This is the fixed half of the joint where a plane's front rotor arm folds 90 degrees outward. Positions run aft from the pivot. The arm's blade, 6.45 mm thick with a spring washer pressed to 0.6 mm beside it, turns on an upright pin of 3 × 12 mm, 4.4 mm outboard of the boom's axis; folded, its stop face lies 3.6 mm aft. Unfolded, the arm's 18 mm shoulder stops at -6 mm. A locking sleeve with an 18.1 mm bore slides over the joint and tightens at 9 mm, braked by an O-ring of 15.5 × 1.5 mm at 6 mm. From 11 mm a socket, 14.1 mm wide and 22.2 mm deep, holds this part; two keys at its floor, above and below, are 2.5 mm wide and 3 mm long. Three 1.8 mm leads pass through. The rotor lifts 13 N, 180 mm ahead. Output is 8,000 a year.

The joint is opened at every outing, and a pin is pressed into it, so I choose 6061-T6 aluminium, turned from bar, then milled and anodised.

The front is 18 mm in diameter to fit the sleeve, with a groove for the O-ring. A 22 mm collar from 9 to 11 mm stops the sleeve on one side and seats on the socket on the other. The spigot behind it is 14 mm outside and 12 inside. It carries 13 N × 191 mm = 2.5 N m on 124 mm³, or 20 MPa.

A 7.1 mm slot takes blade and washer, and its floor at 3.6 mm is the stop for the folded arm. Flats on both cheeks, 12 mm apart, let the pin be pressed flush, so the sleeve passes over it. A step 1.6 mm deep clears the arm's shoulder as it swings.

The leads pass the floor through a 6 mm hole with a chamfered mouth. Slots of 2.6 mm in the spigot's end fit the keys and set the pivot upright.

The part in FreeCAD (millimetres):

```python
"""Hinge fork. The origin is on the boom's axis, level with the pivot: z runs aft, x outboard, and the upright pin lies along y.
FOLD_X, TONGUE_X1, SLEEVE_X1, RING_X and SADDLE_X0 count aft from the plane's front tip."""

import math
import FreeCAD as App
import Part
from FreeCAD import Vector

LEFT, RIGHT = 1, -1
SIDES = (LEFT, RIGHT)
BOOM_D = 14
KEY_W = 2.5
KEY_L = 3
FOLD_X = 313
FOLD_OFFSET = 4.4
FOLD_PIN_D = 3
FOLD_PIN_L = 12
FORK_EYE = FOLD_PIN_D - 0.02
FOLD_D = 18
GLUE_GAP = 0.1
TONGUE_X1 = 307
BLADE_D = 16
FORK_SPIGOT, FORK_SLOT, FORK_BORE, FORK_DRILLED = 22, 7.1, 12, 8
FORK_FLOOR = BLADE_D / 2 - FOLD_OFFSET  # aft of the pivot: the folded blade stops on it
DRILL_POINT = math.tan(math.radians(31))
CHEEK_STEP, CHEEK_FLAT, CHEEK_FLAT_R, CHEEK_CHAMFER = (3.4, 1.6), 2.6, 2, 0.5  # a step for the shoulder's swing, flats to press the pin flush with
WAY_D = 6
WAY_SINK = 7
FORK_WAY = -1.4
SLEEVE_X1 = 322
SLEEVE_D = 22
RING_X = 319
GROOVE_D = 15.6
GROOVE_W = 2
SADDLE_X0 = 324


def both_sides(edge):
    """The outline that has those half widths along x."""
    return [*((x, -y) for x, y in edge), *edge[::-1]]


def polygon(points):
    return Part.makePolygon([*points, points[0]])


def turned(profile):
    face = Part.Face(polygon([Vector(x, 0, z) for x, z in profile]))
    return face.revolve(Vector(0, 0, 0), Vector(0, 0, 1), 360)


z0, collar, seat = (x - FOLD_X for x in (TONGUE_X1, SLEEVE_X1, SADDLE_X0))
r, spigot, end, slot = FOLD_D / 2, BOOM_D / 2, seat + FORK_SPIGOT, FORK_SLOT / 2
g0, g1 = (RING_X - FOLD_X + side * GROOVE_W / 2 for side in (-1, 1))
fork = turned([(0, z0), (r - 0.5, z0), (r, z0 + 0.5), (r, g0), (GROOVE_D / 2, g0), (GROOVE_D / 2, g1), (r, g1),
               (r, collar), (SLEEVE_D / 2, collar), (SLEEVE_D / 2, seat), (spigot, seat), (spigot, end - 0.5),
               (spigot - 0.5, end), (FORK_BORE / 2, end), (FORK_BORE / 2, FORK_DRILLED), (0, FORK_DRILLED - FORK_BORE / 2 * DRILL_POINT)])

outline = both_sides([(z0, slot + CHEEK_CHAMFER), (z0 + CHEEK_CHAMFER, slot), (FORK_FLOOR, slot)])
gap = Part.Face(polygon([Vector(-r - 1, y, z) for z, y in outline]))
fork = fork.cut(gap.extrude(Vector(2 * (r + 1), 0, 0)))

fork = fork.cut(Part.makeBox(r + 1 - CHEEK_STEP[0], 2 * r, CHEEK_STEP[1], Vector(CHEEK_STEP[0], -r, z0)))

for side in SIDES:
    y = side * (FOLD_PIN_L / 2 + CHEEK_FLAT_R)
    y0, y1 = y - CHEEK_FLAT_R, y + CHEEK_FLAT_R
    arc = Part.Arc(Vector(CHEEK_FLAT, y1, z0), Vector(CHEEK_FLAT - CHEEK_FLAT_R, y, z0), Vector(CHEEK_FLAT, y0, z0))
    lines = Part.makePolygon([Vector(CHEEK_FLAT, y0, z0), Vector(CHEEK_FLAT + r, y0, z0),
                              Vector(CHEEK_FLAT + r, y1, z0), Vector(CHEEK_FLAT, y1, z0)])
    flat = Part.Face(Part.Wire([arc.toShape(), *lines.Edges]))
    fork = fork.cut(flat.extrude(Vector(0, 0, FORK_FLOOR - z0)))

way = Vector(FORK_WAY, 0, FORK_FLOOR)
fork = fork.cut(Part.makeCone(WAY_SINK / 2, 0, WAY_SINK / 2, way))
fork = fork.cut(Part.makeCylinder(WAY_D / 2, WAY_D, way))

key_w, key_l = KEY_W + GLUE_GAP, KEY_L + 0.5
fork = fork.cut(Part.makeBox(key_w, BOOM_D + 2, 2 * key_l, Vector(-key_w / 2, -BOOM_D / 2 - 1, end - key_l)))

fork = fork.cut(Part.makeCylinder(FORK_EYE / 2, FOLD_D, Vector(FOLD_OFFSET, -FOLD_D / 2, 0), Vector(0, 1, 0)))

result = fork.removeSplitter()
Part.show(result)
```
